A driverless pallet truck carries its battery above the drive compartment. This part bears the battery and roofs that compartment. Positions: x from the fork face (nose negative), y from the centre line, z from the floor, in mm.

- Battery: 58 kg, 206 x 620, centred at x -280, y 0. It slides in from the nose and is held by four M8 screws at x -340 and -240, y ±324. Its base may lie up to z 805.
- Below: two upright plates, outer faces at y ±175, tops at z 790, ending at x -76. The roof must reach that end.
- A cross wall stands at x -168 to -162, open between the uprights' outer faces up to z 798. Side walls: inner faces at y ±394, ending at x -245.
- Leads rise beyond y ±346 wherever x is below -252.
- Nothing past x -395.
- A cable passes at x -148, y -137, in a grommet for an 18 mm hole.
- Braking 2.2 m/s²; dry indoors. 200 a year.

The load is small. About 124 N of battery hangs beyond each upright, 67 mm out, which bends an 8 mm plate with only some 4 MPa. The thickness comes from the screws: 8 mm gives an M8 thread one diameter, so the holes are tapped straight into the plate and no nuts are needed underneath.

One flat laser-cut piece of S235 does both jobs. Its middle, 350 mm wide, runs through the cross wall's opening to x -76 as the roof. Its wings reach the side walls between x -245 and -168, where they can be welded. Toward the nose it narrows to 345 mm each side of centre, which leaves the leads their way up, and it ends at x -386 with its corners cut off. A hole of 18 mm takes the cable's grommet. It is coated after welding.

CAD program (CadQuery, mm):

```python
"""Battery shelf."""

import cadquery as cq

HALF = 400
WALL = 6
INSIDE = HALF - WALL
SEAM_X = -245
BULK_X = -162
BULK_T = 6
BULK_BACK = BULK_X - BULK_T
WEB_Y = 165
WEB_T = 10
TUNNEL_X = -76
SHELF_Z, SHELF_T, SHELF_FRONT = 790, 8, -386
BATTERY_BOLTS = [(x, y) for x in (-340, -240) for y in (-324, 324)]
CLIP_AXIS = 5.8
TEE_T = 8
PULLEY_Y = -137


def level(z):
    """A sketch plane for (x, y); it extrudes upward."""
    return cq.Workplane("XY", origin=(0, 0, z))


def both_ways(half):
    """An outline that is symmetric in its second coordinate, from its half."""
    return [*half, *((a, -b) for a, b in reversed(half) if b)]


def make_battery_shelf():
    return (
        level(SHELF_Z)  # its tongue is the drive compartment's roof
        .polyline(
            both_ways(
                [
                    (TUNNEL_X, WEB_Y + WEB_T),
                    (BULK_BACK, WEB_Y + WEB_T),
                    (BULK_BACK, INSIDE),
                    (SEAM_X - 5, INSIDE),
                    (SEAM_X - 5, 345),
                    (SHELF_FRONT + 30, 345),
                    (SHELF_FRONT, 315),
                ]
            )
        )
        .close()
        .pushPoints([(BULK_X + TEE_T + CLIP_AXIS, PULLEY_Y)])
        .circle(9)  # for the cable's grommet
        .pushPoints(BATTERY_BOLTS)
        .circle(8 / 2)
        .extrude(SHELF_T)
    )


result = make_battery_shelf()
```
